Each end of a servo motor's stator needs an insulating former for its twelve coils, 60,000 a year. One shape must serve both ends. Sizes run from the axis and the stack's end face.

- Teeth 7 mm wide at 30 degree pitch; slot floors at radius 37 mm; bore radius 26.75 mm, to be kept clear.
- Six radial slots, 1.6 x 2 mm, at radius 38.5 mm behind every second tooth.
- Slot liners stand 3 mm out of the stack.
- Each coil lies between radii 29.2 and 36.6 mm and is 3.1 mm thick, of 0.56 mm wire.
- Two 0.8 mm pins a tooth at radius 28 mm, 4.4 mm apart, pressed in 3 mm from a height of 7.5 mm. Halfway down that seat each has a 0.95 mm barb.
- A 1.6 mm circuit board lies at 9.5 mm height. Its notches, 3.2 mm wide from radius 36.9 mm outward, are at 0, 120 and 210 degrees.
- Outer radius at most 39.6 mm.
- 400 V supply, winding up to 130 °C, flame-retardant.

Twelve formers on one ring make a single moulding. PBT with 30% glass, V0 grade, suits the heat and the voltage, and the tool parts at the face that lies on the stack.

Each tooth gets a saddle 4 mm high: 3 mm to clear the liner's end, plus a 1 mm edge radius for the wire. A hollow underneath leaves walls of about 1.5 mm, so the saddle does not become a thick lump.

Cheeks hold the coil at both sides. The outer ones rise to 9.5 mm and carry the board. The inner post holds the pins in 0.78 mm holes, a light press, and their barbs bite into the plastic. Three tabs enter the board's notches and lead it onto the pins.

Six 1.5 mm pegs drop into the radial slots. The slot flanks centre the ring, while 0.25 mm of radial room each way absorbs moulding shrinkage. The end without a board simply leaves its holes and tabs unused.

The model, in build123d:

```python
"""End insulator."""

from functools import cache
from math import cos, pi, radians, sin, tan
from build123d import *

DRAFT_IN = 3
DRAFT_LONG = 0.6
FLOOR_R = 0.6
TEETH = 12
TOOTH_W = 7
SLOT_X0 = 28
SLOT_X1 = 37
SLOT_BACK_R = 12
PEGS = TEETH // 2
PEG_R = 38.5
PEG_D = 1.5
PEG_L = 2.5
LINER_OVER = 3
INSULATOR_R, INSULATOR_T, SADDLE_R, CHEEK_H, CHEEK_T = 39.3, 2.2, 1, 9.5, 1.5
SADDLE_T, SADDLE_CORE_L = LINER_OVER + SADDLE_R, 7
POST_X0, POST_X1, POST_W, POST_H, INNER_CHEEK_W, OUTER_CHEEK_W = 26.9, 29.1, 6.8, 7.5, 11, 9
TAB_X, TAB_W, TAB_T, TAB_H, TAB_TEETH = SLOT_X1 + CHEEK_T / 2, 3, 1.2, 3.6, (0, 4, 7)
PIN_D = 0.8
PIN_DEPTH = 3
PIN_GRIP = 0.02
PIN_PITCH = 4.4
PINS = [((POST_X0 + POST_X1) / 2, side * PIN_PITCH / 2) for side in (-1, 1)]  # for a coil's start and end
WIRE_PITCH = 0.57
TURNS = 13
COIL_X = 36.3
COIL_X0, COIL_X1 = COIL_X + (0.5 - TURNS) * WIRE_PITCH, COIL_X + WIRE_PITCH / 2


def polar(r, angle):
    return r * cos(radians(angle)), r * sin(radians(angle))


def on_circle(r, count, start=0):
    return [polar(r, start + 360 * k / count) for k in range(count)]


def lean(depth, angle):
    return depth * tan(radians(angle))


def rounding(before, corner, after):
    """Start, middle and end of the arc that rounds a corner (x, y, radius); a sharp corner is one point."""
    at = Vector(corner[:2])
    if len(corner) == 2:
        return [at]
    back, on = ((Vector(p[:2]) - at).normalized() for p in (before, after))
    half, radius = radians(back.get_angle(on)) / 2, corner[2]
    return [at + back * radius / tan(half), at + (back + on).normalized() * radius * (1 / sin(half) - 1), at + on * radius / tan(half)]


def outline(*corners):
    """A sketch through corners (x, y) or (x, y, radius)."""
    if sum(a[0] * b[1] - a[1] * b[0] for a, b in zip(corners, corners[1:] + corners[:1])) < 0:
        corners = corners[::-1]
    turns = [rounding(corners[k - 2], corners[k - 1], corners[k]) for k in range(len(corners))]
    edges = []
    for last, turn in zip(turns, turns[1:] + turns[:1]):
        edges.append(Edge.make_line(last[-1], turn[0]))
        if len(turn) == 3:
            edges.append(Edge.make_three_point_arc(*turn))
    return Sketch([Face(Wire(edges))])


@cache
def peg(r, length, draft=DRAFT_IN):
    """A drafted boss or core pin from z = 0 up."""
    with BuildPart() as cone:
        Cone(r, r - lean(length, draft), length, align=(Align.CENTER, Align.CENTER, Align.MIN))
    return cone.part


TOOTH_ANGLE = 360 / TEETH


def slot_backs(inset=0):
    return outline(*[(*p, SLOT_BACK_R - inset) for p in on_circle((SLOT_X1 - inset) / cos(pi / TEETH), TEETH, TOOTH_ANGLE / 2)])


def saddle_core():
    """The hollow under a saddle."""
    with BuildPart() as hollow:
        with BuildSketch():
            with Locations(((COIL_X0 + COIL_X1) / 2, 0)):
                RectangleRounded(SADDLE_CORE_L, TOOTH_W - 2 * CHEEK_T, FLOOR_R)
        extrude(amount=SADDLE_T - CHEEK_T, taper=DRAFT_IN)
    return hollow.part


@cache
def make_end_insulator():
    """A saddle, two cheeks and a post with two pin holes for each coil; pegs place it on the stack, and three tabs lead the board onto the pins."""
    with BuildPart() as bobbin:
        with BuildSketch(Plane.YZ.offset(POST_X0 + 0.5)) as saddle:
            Rectangle(TOOTH_W, SADDLE_T, align=(Align.CENTER, Align.MIN))
            fillet(saddle.vertices().sort_by(Axis.Y)[-2:], SADDLE_R)
        extrude(amount=SLOT_X1 - POST_X0)
        for x1, width in (SLOT_X0, INNER_CHEEK_W), (POST_X1, POST_W):
            with BuildSketch():
                with Locations(((POST_X0 + x1) / 2, 0)):
                    RectangleRounded(x1 - POST_X0, width, 0.4)
            extrude(amount=POST_H, taper=DRAFT_LONG)
        with BuildSketch(Plane.XY.offset(INSULATOR_T)):
            with Locations((TAB_X, 0)):
                Rectangle(CHEEK_T, OUTER_CHEEK_W)
        extrude(amount=CHEEK_H - INSULATOR_T, taper=1)
        add(saddle_core(), mode=Mode.SUBTRACT)
        with Locations(*[(x, y, POST_H) for x, y in PINS]):
            Hole((PIN_D - PIN_GRIP) / 2, PIN_DEPTH)
    with BuildPart() as insulator:
        with BuildSketch():
            Circle(INSULATOR_R)
            add(slot_backs(), mode=Mode.SUBTRACT)
        extrude(amount=INSULATOR_T)
        with PolarLocations(0, TEETH):
            add(bobbin.part)
        with BuildSketch(Plane.XY.offset(CHEEK_H)):
            with Locations(*[Rot(Z=k * TOOTH_ANGLE) * Pos(TAB_X, 0) for k in TAB_TEETH]):
                Rectangle(TAB_T, TAB_W)
        extrude(amount=TAB_H, taper=3)
        with Locations(Rot(X=180)), PolarLocations(PEG_R, PEGS):
            add(peg(PEG_D / 2, PEG_L))
    return insulator.part


result = make_end_insulator()
```
